Design the cross-member that joins two side beams, two rotor arms and two landing legs at a drone's tail. Datum: centre of the face against the beams; x rearward along the beams, y right, z up and square to them. The beams climb 8° to the rear.

- Beams: 26 x 60 mm, centred at y ±165, with M6 threads at z ±20. Heavy cables leave each beam's middle.
- Arm hinges: seats through (40, ±188, 0), facing outward, tipped 7° up and 2.7° forward. Each hinge has four M6 holes on 44 x 30 mm, two 6 mm dowels 54 mm apart on its long centreline and a 25 mm cable hole. The pattern's rear end is turned 17.6° down.
- Legs: underside, axes at (40, ±149), three M5 each.
- A power board and the battery's terminal block lie on top, and a radar and a cover hang below, all on M4 screws. Electronics sit inside, reached from the rear.
- Smaller cables pass forward through 19 mm grommets at y ±136, z 17.5.

Each arm lifts 248 N. That bends its seat by 138 N m and twists it in its plane by 125 N m. Fertiliser and washing water reach it. We need 20,000 a year.

The twist is the awkward load. On dowels 54 mm apart it makes 125 / 0.054 = 2.3 kN each, or 48 MPa on 6 mm holes in an 8 mm wall. So the ends are 8 mm thick, and the dowels keep this load off the screws.

Slanted seats, flanges and ribs in one piece suit a die casting at 20,000 a year. I use A380, painted. The shape is a trough 76 mm deep, open to the rear, so one core forms the inside and the electronics stay within reach. Its outside is 78 mm high at the mouth and drafts 1.2° a side toward the web.

Metal follows the loads. The web is 4 mm, but 7 mm where the beams bear. The flanges are 4 mm in the middle and 6.5 mm beyond y ±108, where the leg screws are tapped. Two ribs stiffen the web at y ±62. Windows at y ±164 pass the beam cables. Dowel holes are reamed, and threads are cut in a jig.

The trough drains through its web. The beams climb 8° and the floor drafts 1.2° the other way, so it falls 6.8° toward the web, and behind a closed one water would stand 8.5 mm deep. So the web has a 7 mm hole at the floor of each of its three bays, at y 0 and ±85. They are cored like the windows, with 3° of draft: they narrow to 6.3 mm at the front and still fall 5° that way.

The part in CadQuery (millimetres):

```python
"""Rear frame."""

import math
import cadquery as cq

FRAME_AT, FRAME_RISE = (-50, 0, 532), 8
BEAM_Y = 165
BEAM_W = 26
PORT_W = 20
WEB_U = 268
SEAT_Y = 188
TUB_DEPTH, TUB_H, TUB_DRAFT, SEAT_DEPTH = 76, 78, 1.2, 40
TUB_WEB, TUB_WALL, TUB_END, BEAM_SEAT = 4, 4, 8, 7
ARM_LEAN, ARM_CANT, ARM_SWEEP = 10, 5.9, 40.3
FORK_TURN = 45
FORK_SCREWS = (22, 15)
FORK_WAY = 25
DOWEL_D, DOWEL_FIT, FORK_DOWELS = 6, 0.02, [(-27, 0), (27, 0)]  # they take the arm's twist off the fork's screws
PCB_T = 1.6
SKID_Y = 222
SKID_SPLAY = 8
LEG_U = 308
SHOE_D = 32
PACK_X = 136
POWER_SCREWS = [*((x, y) for x in (16, 64) for y in (-92, 92)), (68, 0)]
POWER_POST = 8
SIGNS = (-1, 1)


def sin(a):
    return math.sin(math.radians(a))


def cos(a):
    return math.cos(math.radians(a))


def tan(a):
    return math.tan(math.radians(a))


def pos(x, y=0, z=0):
    return cq.Location(cq.Vector(x, y, z))


def rot_x(a):
    return cq.Location(cq.Vector(0, 0, 0), cq.Vector(1, 0, 0), a)


def rot_y(a):
    return cq.Location(cq.Vector(0, 0, 0), cq.Vector(0, 1, 0), a)


def at(place, *point):
    """A point of a placed piece."""
    return cq.Vector(*(place * pos(*point)).toTuple()[0])


def way(place, *direction):
    """A direction of a placed piece."""
    return at(place, *direction) - at(place, 0, 0, 0)


def four(x, y):
    return [(a * x, b * y) for a in SIGNS for b in SIGNS]


# An end frame: x runs from its web away from the beams.
TUB = pos(*FRAME_AT) * rot_y(-FRAME_RISE) * pos(WEB_U)


def toward_web(x):
    """A workplane across the end frame at x, facing its web, z up."""
    return cq.Workplane(cq.Plane((x, 0, 0), (0, -1, 0), (-1, 0, 0)))


def cored(d, x0, x1, draft, spots):
    """Round cored holes at (y, z), d across at x0, narrowing toward x1."""
    deep = x0 - x1
    return cq.Workplane("XY").newObject([
        cq.Solid.makeCone(d / 2, d / 2 - deep * tan(draft), deep, cq.Vector(x0, y, z), cq.Vector(-1, 0, 0))
        for y, z in spots
    ])


def drilled(seats, d, depth, tap=0, tap_depth=0):
    """Drilled holes under seats whose z points out of the metal."""
    r = d / 2
    mouth = [(tap / 2, 1), (tap / 2, -tap_depth), (r, -tap_depth)] if tap else [(r, 1)]
    cut = (
        cq.Workplane("XZ")
        .polyline([(0, 1), *mouth, (r, r * tan(31) - depth), (0, -depth)])
        .close()
        .revolve(360, (0, 0, 0), (0, 1, 0))
        .val()
    )
    return [cut.moved(s) for s in seats]


def tapped_under(seats, tap, wall):
    """Tapped holes through a wall under seats whose z points out of it."""
    core = {4: 3.3, 5: 4.2, 6: 5}[tap]
    return drilled(seats, core, wall + 5, tap, wall + 2.2)


def fork_place(side):
    """A fork's seat on the end frame, z out of the metal."""
    lean = rot_y(FRAME_RISE + ARM_LEAN) * rot_x(side * ARM_CANT)
    out, endward = way(lean, 0, side, 0), way(lean, 1, 0, 0)
    turn = ARM_SWEEP - FORK_TURN
    normal, along = out * cos(turn) + endward * sin(turn), endward * cos(turn) - out * sin(turn)
    return cq.Location(cq.Plane(cq.Vector(SEAT_DEPTH, side * SEAT_Y, 0), along, normal))


def flange(up):
    """The outer face of an end frame's upper or lower flange, z out of the metal."""
    return rot_x(90 - 90 * up) * pos(0, 0, TUB_H / 2 - TUB_DEPTH * tan(TUB_DRAFT)) * rot_y(-TUB_DRAFT)


def skid_place(side):
    return pos(0, side * SKID_Y, SHOE_D / 2) * rot_x(90 + side * SKID_SPLAY)


def leg_top():
    """Where a leg's centre line meets the end frame, in the skid's plane."""
    spot = at(TUB * flange(-1), LEG_U - WEB_U, 0, 0)
    return spot.x, (spot.z - SHOE_D / 2) / cos(SKID_SPLAY), 0


SOCKET_SCREWS = [(-16, -28), (20, -28), (-26, 7)]
TUB_PAD = 6.5
COVER_SCREWS = [(x, s * 78) for x in (30, 60) for s in SIGNS]
SIGNAL_WAYS, SIGNAL_W, SIGNAL_D = [-136, 136], 17.5, 19
MODULE_SCREWS, ALTIMETER_SCREWS = [(-38, 0), (38, 0)], [(28, -48), (28, 48)]
TRUNK_WAY, TRUNK_WINDOW = BEAM_Y - 1, cq.Sketch().rect(19, 25).vertices().fillet(6)

POLE_X = 100
POWER_TILT = FRAME_RISE + TUB_DRAFT
POWER_BACK = TUB * flange(1) * pos(0, 0, POWER_POST + PCB_T)
POLE_ROW = (PACK_X + POLE_X - at(POWER_BACK, 0, 0, -PCB_T / 2).x) / cos(POWER_TILT)
INLET_EARS = four(10, 68)
INLET_SCREWS = [(POLE_ROW + x, y) for x, y in INLET_EARS]


def socket_seats(side):
    """Where a leg socket's screws enter the end frame."""
    centre = at((TUB * flange(-1)).inverse * skid_place(side), *leg_top())
    return [flange(-1) * pos(centre.x + x, centre.y + math.copysign(1, centre.y) * y) for x, y in SOCKET_SCREWS]


def end_frame_holes():
    holes = []
    for side in SIGNS:
        fork = fork_place(side)
        holes += tapped_under([fork * pos(*p) for p in four(*FORK_SCREWS)], 6, TUB_END)
        holes += drilled([fork], FORK_WAY, TUB_END + 9)
        holes += drilled([fork * pos(*p) for p in FORK_DOWELS], DOWEL_D - DOWEL_FIT, TUB_END + 4)
        holes += tapped_under(socket_seats(side), 5, TUB_PAD)
    module = cq.Location(cq.Plane((TUB_WEB, 0, 0), (0, 1, 0), (1, 0, 0)))
    seats = [
        *(flange(1) * pos(*p) for p in POWER_SCREWS + INLET_SCREWS),
        *(flange(-1) * pos(*p) for p in COVER_SCREWS + ALTIMETER_SCREWS),
        *(module * pos(*p) for p in MODULE_SCREWS),
    ]
    return holes + tapped_under(seats, 4, TUB_WEB)


def tub_body(wall, web, ends, reach=260):
    """The trough between the two fork seats, less its walls."""
    half = TUB_H / 2 - wall + bool(wall) * tan(TUB_DRAFT)
    mouth = TUB_DEPTH + bool(wall)
    body = toward_web(mouth).rect(2 * reach, 2 * half).extrude(mouth - web, taper=TUB_DRAFT)
    beyond = cq.Workplane("XY").box(400, 400, 200, centered=(True, True, False)).val()
    for side in SIGNS:
        body = body.cut(cq.Workplane(obj=beyond.moved(fork_place(side) * pos(0, 0, -ends))))
    low = 0 if wall else 1
    return body.edges().filter(lambda e: low < e.Center().x < TUB_DEPTH - 1).fillet(2)


part = (
    tub_body(0, 0, 0)
    .cut(tub_body(TUB_PAD, BEAM_SEAT, TUB_END))
    .cut(tub_body(TUB_PAD, TUB_WEB, TUB_END, BEAM_Y - BEAM_W / 2))
    .cut(tub_body(TUB_WALL, TUB_WEB, TUB_END, 108))
)

# ribs
part = part.union(
    cq.Workplane("YZ", origin=(TUB_WEB - 1, 0, 0))
    .pushPoints([(-62, 0), (62, 0)])
    .rect(4, 72)
    .extrude(20 - (TUB_WEB - 1), taper=2)
)

part = part.cut(
    toward_web(BEAM_SEAT + 1)
    .pushPoints([(-TRUNK_WAY, 0), (TRUNK_WAY, 0)])
    .placeSketch(TRUNK_WINDOW)
    .extrude(BEAM_SEAT + 2, taper=3)
)
part = part.cut(cored(SIGNAL_D + 0.3, TUB_WEB + 0.5, -1, 3.5, [(y, SIGNAL_W) for y in SIGNAL_WAYS]))
part = part.cut(cored(7.3, BEAM_SEAT + 0.5, -1, 3, four(BEAM_Y, PORT_W)))
part = part.cut(cored(7, TUB_WEB + 2.5, -1, 3, [(y, -30) for y in (-85, 0, 85)]))  # drains at the floor, through its inside radius
part = part.cut(cq.Workplane("XY").newObject(end_frame_holes()))

result = part
```
